This is the outer end plate of a slide-in power supply with a body 108 x 41 mm; 20,000 are needed a year. From the body's middle (x), underside (z) and front face (y, rearward), the case's 1 mm floor and roof start at y 10.3, flush with the body, and are screwed on with M3 at x ±36, y 15.3. The side walls' inner faces are at x ±51.85. Handle posts at x -14.2 and 40.8, z 30, pull 150 N together; each has a 5.5 pilot with flats 4.2 apart, top and bottom. The inlet needs 27.5 x 20 at (-36.5, 26.3), the lamp a 6.4 hole at (-3.7, 32.8). Screw bushings with 4.3 tails, flared to 5.2 behind, sit at (-59, 15.5) and (59, 25.5), and a 4 mm guide pin is welded behind (59, 35). Warm air leaves here at 2.5 l/s.

The plate has to hold the handle, reach the bay's screws and still let air out. I use 1 mm DC01 steel from a progressive die, plated and painted after the pin is welded on.

Top and bottom flanges step inward by one thickness at 30 degrees, so they slip inside roof and floor and the outside stays flush. Behind the step they are 101 wide, which clears the side walls by 1.35 each side. Four 4.2 holes take press-in nuts, as the sheet is too thin for threads.

Two ears reach out to x ±63.5, each nearly half the plate's height: the left one low, the right one high, where their screws are. The post holes copy the pilots' flats with 0.1 of play, so the posts cannot turn.

The plate is vented by 43 slots, 2.2 high and up to 10 long, with at least two thicknesses of metal from slot to slot. They open about 850 mm2, so air leaves at 3 m/s. The pull bends this slotted sheet round the posts, which needs a test.

The model, in FreeCAD:

```python
"""Faceplate."""

import FreeCAD as App
import Part
from FreeCAD import Vector
import math

W = 108
H = 41
T, BEND_R = 1, 0.8  # all sheet, and its inside radius
BEND = BEND_R + T
CLINCH_HOLE = 4.2  # for the self-clinching M3 nuts
LIP_SCREWS = [(-36, 15.3), (36, 15.3)]
JOGGLE_Y, JOGGLE_ANGLE = 7.9, 30  # the flanges step in under cover and floor
LIP_W, LIP_Y = 101, 20.5
EAR_X, EAR_R = 63.5, 1
THUMBS = [(-59, 15.5), (59, 25.5)]  # x, z
EAR_HOLE, EAR_SINK = 4.4, 5.2
INLET_AT, INLET_CUT = (-36.5, 26.3), (27.5, 20)
LAMP_AT, LAMP_HOLE = (-3.7, 32.8), 6.4
SLOT_L, SLOT_H, SLOT_X, SLOT_Z, SLOT_PITCH = 10, 2.2, -17.2, 34.8, (12.3, 4.35)
SLOT_FIRST_ROW, SLOT_ROWS = [3, 2, 0, 0, 0, 0], 8  # inlet, post and lamp take the upper left
SLOT_CUT = {(0, row): (1.4, 0) for row in range(3, 8)} | {(4, row): (0, 0.8) for row in range(3)}  # shortened at the left, right
SLOT_CUT |= {(5, 0): (4.4, 0), (5, 1): (6, 0), (5, 2): (4.4, 0)}
POST_X, POST_Z, POST_SPAN = -14.2, 30, 55
PILOT_D = 5.5
PILOT_FLATS = 4.2
PILOT_PLAY = 0.1

THROUGH = Vector(0, T, 0)  # front to back of the sheet


def mirrored(points):
    """The same (y, z) points at the upper flange."""
    return [(y, H - z) for y, z in points]


def round_bends(body, corners, radius):
    """Round the bends that run along x through the (y, z) corners."""
    places = [Vector(0, y, z) for y, z in corners + mirrored(corners)]
    edges = [e for e in body.Edges if any((e.CenterOfMass - place).Length < 0.01 for place in places)]
    return body.makeFillet(radius, edges)


def vent_slots():
    """Middle (x, z) and length of each slot in the faceplate."""
    slots = []
    for column, first in enumerate(SLOT_FIRST_ROW):
        for row in range(first, SLOT_ROWS):
            left, right = SLOT_CUT.get((column, row), (0, 0))
            slots.append(((SLOT_X + column * SLOT_PITCH[0] + (left - right) / 2, SLOT_Z - row * SLOT_PITCH[1]), SLOT_L - left - right))
    return slots


def slot(x, z, length):
    """Round-ended slot through the sheet, centred on (x, z)."""
    r = SLOT_H / 2
    left, right = x - length / 2 + r, x + length / 2 - r
    a, b = Vector(left, 0, z + r), Vector(right, 0, z + r)
    c, d = Vector(right, 0, z - r), Vector(left, 0, z - r)
    outline = [
        Part.LineSegment(a, b),
        Part.Arc(b, Vector(right + r, 0, z), c),
        Part.LineSegment(c, d),
        Part.Arc(d, Vector(left - r, 0, z), a),
    ]
    return Part.Face(Part.Wire([s.toShape() for s in outline])).extrude(THROUGH)


def rounded_plate(x, z, width, height, radius):
    """Plate as thick as the sheet, centred on (x, z), with round corners."""
    plate = Part.makeBox(width, T, height, Vector(x - width / 2, 0, z - height / 2))
    corners = [e for e in plate.Edges if abs(e.Vertexes[0].Y - e.Vertexes[1].Y) > T / 2]
    return plate.makeFillet(radius, corners)


angle = math.radians(JOGGLE_ANGLE)
step_from = JOGGLE_Y + (BEND_R + T / 2) * math.tan(angle / 2)
step_to = step_from + T / math.tan(angle)
miter = T / 2 * math.tan(angle / 2)

# Both sides of the lower flange, from the lip to the front
outside = [(LIP_Y, T), (step_to + miter, T), (step_from + miter, 0), (0, 0)]
inside = [(LIP_Y, 2 * T), (step_to - miter, 2 * T), (step_from - miter, T), (T, T)]

profile = outside + mirrored(outside)[::-1] + mirrored(inside) + inside[::-1]
points = [Vector(-W / 2, y, z) for y, z in profile]
face = Part.Face(Part.makePolygon(points + points[:1])).extrude(Vector(W, 0, 0))
face = round_bends(face, [outside[1], inside[2], inside[3]], BEND_R)
face = round_bends(face, [outside[2], outside[3], inside[1]], BEND)

# The lips are narrower than the front
side_w = (W - LIP_W) / 2
for x in (-W / 2, LIP_W / 2):
    face = face.cut(Part.makeBox(side_w, LIP_Y, H, Vector(x, JOGGLE_Y, 0)))

# left ear low, right ear high
for side in (-1, 1):
    ear_z = H / 2 + side * (H / 2 - BEND) / 2
    face = face.fuse(rounded_plate(side * EAR_X / 2, ear_z, EAR_X, H / 2 - BEND, EAR_R))
face = face.removeSplitter()

# Vent slots
face = face.cut([slot(x, z, length) for (x, z), length in vent_slots()])

# Inlet and lamp
inlet = rounded_plate(*INLET_AT, *INLET_CUT, 2)
lamp = Part.makeCylinder(LAMP_HOLE / 2, T, Vector(LAMP_AT[0], 0, LAMP_AT[1]), THROUGH)
face = face.cut(inlet).cut(lamp)

# Post pilots: circles with a flat above and below
flats = PILOT_FLATS + PILOT_PLAY
band = Part.makeBox(W, T, flats, Vector(-W / 2, 0, POST_Z - flats / 2))
for x in (POST_X, POST_X + POST_SPAN):
    pilot = Part.makeCylinder((PILOT_D + PILOT_PLAY) / 2, T, Vector(x, 0, POST_Z), THROUGH)
    face = face.cut(pilot.common(band))

# Thumbscrew holes, sunk from the back
sink = (EAR_SINK - EAR_HOLE) / 2  # 90 degree countersink
for x, z in THUMBS:
    face = face.cut(Part.makeCylinder(EAR_HOLE / 2, T, Vector(x, 0, z), THROUGH))
    face = face.cut(Part.makeCone(EAR_HOLE / 2, EAR_SINK / 2, sink, Vector(x, T - sink, z), THROUGH))

# Clinch nut holes through both lips
for x, y in LIP_SCREWS:
    face = face.cut(Part.makeCylinder(CLINCH_HOLE / 2, H, Vector(x, y, 0)))

result = face.removeSplitter()
Part.show(result)
```
